- A seabed crawler's mast stands at the rear edge of a thin deck. This piece carries the rear half of the mast's foot, so that the deck doesn't have to.
- Datum: midway between two arms, at the deck's underside, on the arms' end faces.
- Arms: 12 thick, 240 between centres, end faces 30 high. Each has two M6 threads, 7.5 and 22.5 below the deck.
- Mast's foot: from above, through the deck, come an M8 screw in the middle and an M6 screw 45 to one side. Both are 6 behind the arms' faces and reach 17 and 12 below the deck.
- Load: 2.2 kN up or down near the middle, from surf on the mast.
- Seawater; 20 a year.

The load is vertical, so a plate on edge suits it: 252 long, 30 high and 12 thick, cut by laser from aluminium and anodised. Its top edge lies against the deck and its ends are flush with the arms' outer faces.

The foot's screws go straight into the top edge. The 12 mm thickness puts them on its middle, with 2 mm of metal each side of the M8. The threads are 19 deep for M8 and 15 for M6, so neither screw bottoms.

The M8 hole is also the weak section. With the whole 2.2 kN at mid-span and free ends, the moment is 2,200 x 240 / 4 = 132 N m. Beside the hole about 760 mm³ is left, which gives 173 MPa, below the roughly 240 at which 6061-T6 yields. Two M6 screws through each end hold it to the arms.

The part in build123d (millimetres):

```python
"""Mast beam. X runs along it from the middle, Y up, and Z to the rear from the arms' end faces. The deck's underside, the brief's datum, is at Y = 254."""

import math
from typing import NamedTuple
from build123d import *

PLATE_T = 12
DECK_T = 6
DECK_Z = 260
GRID = 45
UNDER_DECK = DECK_Z - DECK_T
ARM_X = 120
BEAM_H = 30
BEAM_SCREW_Z = (231.5, 246.5)
COARSE = {3: 0.5, 4: 0.7, 5: 0.8, 6: 1, 8: 1.25, 12: 1.75}
CLEARANCE = {3: 3.4, 4: 4.5, 5: 5.5, 6: 6.6, 8: 9}
CAP_HEAD = {3: 5.5, 4: 7, 5: 8.5, 6: 10, 8: 13}
DOWN = (0, 0, -1)
SOUTH = (0, -1, 0)


class Holes(NamedTuple):
    """Like holes that enter at the points and run along one way."""
    points: list
    along: tuple
    d: float
    depth: float
    blind: bool = False
    tap: float = 0
    tap_depth: float = 0
    pitch: float = 0
    sink: float = 0
    counter: tuple = ()
    ream: bool = False


def clear(m, points, along, depth, sunk=False, counter=0):
    return Holes(points, along, CLEARANCE[m], depth, sink=round(2.24 * m, 2) * sunk, counter=(CAP_HEAD[m] + 1, counter) if counter else ())


def tapped(m, points, along, length, pitch=0, through=False):
    pitch = pitch or COARSE[m]
    return Holes(points, along, round((m - pitch) * 20) / 20 if m < 14 else round((m - pitch) * 4) / 4,
                 length if through else length + math.ceil(2 * pitch), not through, m, length, pitch)


def grid(xs, ys, z):
    return [(x, y, z) for x in xs for y in ys]


def both(v):
    return (-v, v)


def mouths(holes, sunk=0):
    """Each hole's place, its Z pointing out of the hole."""
    way = Vector(holes.along).normalized()
    return [Location(Plane(Vector(p) + way * sunk, z_dir=-way)) for p in holes.points]


def half_section(points):
    """The face between the points (radius, z), ready to revolve."""
    with BuildSketch(Plane.XZ) as section:
        Polygon(*points, align=None)
    return section.sketch


def drill(*groups):
    """Cuts holes in the part that is being built."""
    for h in groups:
        r = h.d / 2
        wall = [(r, 0)]
        if h.tap:
            wall = [(h.tap / 2, 0), (h.tap / 2, -h.tap_depth)] + [(r, -h.tap_depth)] * h.blind
        elif h.sink:
            wall = [(h.sink / 2, 0), (r, r - h.sink / 2)]
        elif h.counter:
            wall = [(h.counter[0] / 2, 0), (h.counter[0] / 2, -h.counter[1]), (r, -h.counter[1])]
        if h.blind or not h.tap:
            wall.append((r, -h.depth))
        cutter = Solid.revolve(half_section([(0, 0), *wall, (0, -h.depth - 0.6 * r * h.blind)]).face(), 360, Axis.Z)
        with Locations(*mouths(h)):
            add(cutter, mode=Mode.SUBTRACT)


def mirrored(points, about="X"):
    """A closed outline from its half on one side of an axis."""
    return [*points, *[(x, -y) if about == "X" else (-x, y) for x, y in points[::-1]]]


def rounded(points, radius, keep=lambda v: False):
    with BuildSketch() as outline:
        Polygon(*points, align=None)
        fillet([v for v in outline.vertices() if not keep(v)], radius)
    return outline.sketch


BEAM_SCREWS = clear(6, grid(both(ARM_X), BEAM_SCREW_Z, PLATE_T), DOWN, PLATE_T)
BEAM_HOLES = (BEAM_SCREWS, tapped(6, [(GRID, UNDER_DECK, PLATE_T / 2)], SOUTH, 15), tapped(8, [(0, UNDER_DECK, PLATE_T / 2)], SOUTH, 19))


def mast_beam_outline():
    return rounded(mirrored([(ARM_X + PLATE_T / 2, UNDER_DECK - BEAM_H), (ARM_X + PLATE_T / 2, UNDER_DECK)], "Y"), 2)


with BuildPart() as beam:
    extrude(mast_beam_outline(), amount=PLATE_T)
    drill(*BEAM_HOLES)

result = beam.part
```
